A top-hinged door keeps rain and dust out of a field machine; 30 a year. Positions are across and up from the doorway's lower inner corner. The doorway is 1,200 × 921 mm. Its outer edge is upright to 650, slopes at 45° to (984, 866), runs level to 900 across, then rises. Foam reaches 25 mm into it along that outer edge, up to 891, and a glued rubber lip needs a ledge along the top. Foam on the post at the inner edge starts 15 mm behind the door's outer face, and foam along the bottom stands 10 mm into the doorway. Hinge stiles 8 mm thick meet the door's back at 24 and 675 across. Louvred panels with 20 mm margins sit at (865, 351) and (400, 351), 330 × 310 mm, and at (438, 701), 430 × 180 mm. A latch at (590, 76), 22.5 mm with 20.2 mm flats, draws the foot against a stop 45 mm behind the outer face. Handle: M6 at (264, 156) and (396, 156). Strap stud: 8 mm at (70, 461).

The leaf is one laser-cut blank of 2 mm DC01, bent on the brake. It clears the doorway by 3 mm, and by 1.5 mm at the inner edge.

Three edges are folded inward, which stiffens the sheet. The inner edge and the top have 25 mm returns: the inner one sinks 10 mm into the post's foam, and the top one is the ledge for the rubber lip. The foot's return is 45 mm deep, so its edge meets the stop directly when the latch pulls.

The outer edge stays flat, because its back must press on the foam. For the same reason the foot's return ends 25 mm short of that edge.

Behind the louvred panels I cut windows of 290 × 270 and 390 × 140 mm, which leave the 20 mm margins for welding. The latch hole keeps its two flats, so the latch can't turn. The strap's stud is pressed into an 8 mm hole and stays flush outside.

The model, in build123d:

```python
"""Left door.

X runs inward from the outer face, Y across and Z up. The doorway's lower inner corner is at y = 1200, z = 19.
"""

import math
from build123d import *

SIDES = (1, -1)  # left, right
CLEAR = {3: 3.4, 4: 4.5, 5: 5.5, 6: 6.6, 8: 9, 10: 11, 14: 15.5, 20: 22}  # clearance holes
BED_PITCH = 1790
DECK_T = 3
HOOD_W = 4900
HOOD_H = 990
HOOD_CHAMFER = 300
SKIN = 2
FOLD_R = 4
ROOF_PANEL_W, ROOF_LIP = 1400, 50  # the roof is three sheets, welded flush
ROOF_EDGE = 1.5 * ROOF_PANEL_W
POST_Y = 1200
CLINCH_STUD = (8, 20)
DOOR_GAP = 3
DOOR_RETURN = 25
DOOR_RELIEF = 6.5
DOOR_NOTCH_Z = 885
DOOR_SILL = 45
LATCH_Z = 95
LATCH_HOLE = (22.5, 20.2)
THRESHOLD = (6, 16)
JAMB_LAP = 25
OUTER_DOOR_TOP = (POST_Y + DOOR_GAP / 2, ROOF_EDGE - DOOR_GAP)
DOOR_FOOT = DECK_T + THRESHOLD[1] + DOOR_GAP
DOOR_TOP = HOOD_H - ROOF_LIP - DOOR_GAP
STRAP_Y = {1: 1270, 0: 1130, -1: -1270}
STRAP_Z = 480
LOUVRE_PANEL = (330, 310)
TOP_LOUVRE_PANEL = (430, 180)
LOUVRE_MARGIN = 20
OUTER_LOUVRES, TOP_LOUVRE_AT, MIDDLE_LOUVRES = [(2065, 370), (1600, 370)], (1638, 720), [(340, 520), (722, 520)]
HANDLE_Y, HANDLE_Z, HANDLE_PITCH = {1: 1530, 0: 0, -1: -1780}, 175, 132
UP = (0, 0, 1)
AHEAD = (1, 0, 0)
LEFT = (0, 1, 0)
STANDING = (Align.CENTER, Align.CENTER, Align.MIN)


def facing(point, way, x_dir=None):
    """The place at point whose z axis looks the given way."""
    return Location(Plane(point, x_dir=x_dir, z_dir=way))


def extent(span):
    return span[1] - span[0]


def studs(d, length, points, way=UP, mode=Mode.ADD):
    with Locations(*[facing(point, way) for point in points]):
        Cylinder(d / 2, length, align=STANDING, mode=mode)


def holes(d, depth, points, way=UP):
    studs(d, depth, points, way, Mode.SUBTRACT)


def folded(plane, points, t, span, radius=None):
    """Sheet of thickness t on the left of a line through points, bent at each of them, over span along the plane's normal."""
    line = [Vector(*point) for point in points]
    lefts = [Vector(a.Y - b.Y, b.X - a.X).normalized() for a, b in zip(line, line[1:])]
    mitres = [lefts[0], *[(a + b) / (1 + a.dot(b)) for a, b in zip(lefts, lefts[1:])], lefts[-1]]
    other = [point + mitre * t for point, mitre in zip(line, mitres)]
    with BuildSketch(plane.offset(min(span))) as section:
        Polygon(*line, *other[::-1], align=None)
        for k in range(1, len(line) - 1):
            inner, outer = (other[k], line[k]) if lefts[k - 1].cross(lefts[k]).Z > 0 else (line[k], other[k])
            fillet(section.vertices().sort_by_distance(inner)[0], radius or t)
            fillet(section.vertices().sort_by_distance(outer)[0], (radius or t) + t)
    extrude(section.sketch, amount=abs(extent(span)), dir=plane.z_dir)


def hood_line(inset):
    """Knee and shoulder of the enclosure's left chamfer as (y, z), inset from its outer face."""
    slip = inset * math.tan(math.radians(22.5))
    return (HOOD_W / 2 - inset, HOOD_H - HOOD_CHAMFER - slip), (HOOD_W / 2 - HOOD_CHAMFER - slip, HOOD_H - inset)


def door_openings(side):
    for (y, z), (w, h) in door_louvres(side):
        with BuildSketch(Plane((0, y, z), x_dir=LEFT, z_dir=AHEAD)) as window:
            RectangleRounded(w - 2 * LOUVRE_MARGIN, h - 2 * LOUVRE_MARGIN, 10)
        extrude(window.sketch, amount=SKIN, mode=Mode.SUBTRACT)
    holes(CLEAR[6], SKIN, [(0, HANDLE_Y[side] + s * HANDLE_PITCH / 2, HANDLE_Z) for s in SIDES], AHEAD)
    holes(CLINCH_STUD[0], SKIN, [(0, STRAP_Y[side], STRAP_Z)], AHEAD)
    with BuildSketch(Plane((0, side * BED_PITCH, LATCH_Z), x_dir=LEFT, z_dir=AHEAD)) as keyhole:  # two flats keep the latch from turning
        Circle(LATCH_HOLE[0] / 2)
        Rectangle(LATCH_HOLE[1], 2 * LATCH_HOLE[0], mode=Mode.INTERSECT)
    extrude(keyhole.sketch, amount=SKIN, mode=Mode.SUBTRACT)


def door_louvres(side):
    """Middle (y, z) and size of each louvre panel on the left (1), middle (0) or right (-1) door."""
    if side == 0:
        return [((s * y, z), LOUVRE_PANEL) for s in SIDES for y, z in MIDDLE_LOUVRES]
    return [*[((side * y, z), LOUVRE_PANEL) for y, z in OUTER_LOUVRES], ((side * TOP_LOUVRE_AT[0], TOP_LOUVRE_AT[1]), TOP_LOUVRE_PANEL)]


def outer_door():
    edge, notch_y = OUTER_DOOR_TOP
    knee, notch_z = hood_line(ROOF_LIP + DOOR_GAP)[0], DOOR_NOTCH_Z - DOOR_GAP
    low, high = DOOR_FOOT + DOOR_RELIEF, DOOR_TOP - DOOR_RELIEF
    with BuildSketch(Plane.YZ) as leaf:
        Polygon((edge + DOOR_RETURN, low), (knee[0], low), knee, (sum(knee) - notch_z, notch_z), (notch_y, notch_z), (notch_y, high), (edge + DOOR_RETURN, high), align=None)
    extrude(leaf.sketch, amount=SKIN)
    folded(Plane.XY, [(0, edge + 2 * DOOR_RETURN), (0, edge), (DOOR_RETURN, edge)], SKIN, (low, high), FOLD_R)
    folded(Plane.XZ, [(0, HANDLE_Z), (0, DOOR_FOOT), (DOOR_SILL, DOOR_FOOT)], SKIN, (JAMB_LAP - knee[0], -edge - DOOR_RELIEF), FOLD_R)
    folded(Plane.XZ, [(DOOR_RETURN, DOOR_TOP), (0, DOOR_TOP), (0, HANDLE_Z)], SKIN, (-notch_y, -edge - DOOR_RELIEF), FOLD_R)


with BuildPart() as door:
    outer_door()
    door_openings(1)

result = door.part
```
